- Part of the beater in a soft-serve cylinder: it whips the freezing mix and moves it along to the outlet.
- Datum: the cylinder's axis, z from the middle of the first of three carrier discs.
- Discs: 67 mm diameter, 6 thick, at z 0, 95 and 190. Their rims are free for it at 0°, 90° and 180° in turn; a second one sits opposite.
- Cylinder bore: 90 mm. It must never touch the wall.
- Beater: 200 rpm, clockwise seen from the outlet, which is at the first disc's end; 30 Nm. Assume that the two flights carry all of it.
- In food at -6 °C, washed daily, no crevices or coating.
- 240 a year.

The free places on the discs lie a quarter turn apart every 95 mm, so the flight is half a turn of a helix with a pitch of 380, 190 long. A flat blade would follow the same line, but it has edges and corners that hold old mix. Round rod rinses clean.

Rod of 10 mm lies on the discs with its centre at 38.6 mm radius, which leaves 0.1 mm for the weld. Its outside runs at 43.6, 1.4 mm from the wall.

Each rod takes 15 Nm / 0.0386 m = 389 N round the axis. It leans 32.5° to the axis and pushes the mix along too, so the load square to it is 389 N / cos 32.5° = 461 N, spread over two spans of 113 along the rod. That bends it with 3.2 Nm, or 33 MPa, which is low for stainless 304. The rod is rolled and twisted to shape. For 240 pieces that needs no die, and it keeps the drawn surface, which is then easy to clean.

CAD program (build123d, mm):

```python
"""Beater flight. Half a turn of rod, which whips the mix and feeds it toward the outlet."""

from types import SimpleNamespace as Sizes
from build123d import *

BEATER = Sizes(shaft=20, spider=67, spider_t=6, rod=10, first=102, span=95)
FLIGHT_R = (BEATER.spider + BEATER.rod) / 2 + 0.1
FLIGHT_PITCH = 4 * BEATER.span

with BuildPart() as part:
    with BuildLine() as path:
        helix = Helix(FLIGHT_PITCH, 2 * BEATER.span, FLIGHT_R)
    with BuildSketch(Plane(origin=helix @ 0, z_dir=helix % 0)):
        Circle(BEATER.rod / 2)
    sweep(path=path.line, is_frenet=True)

result = part.part
```
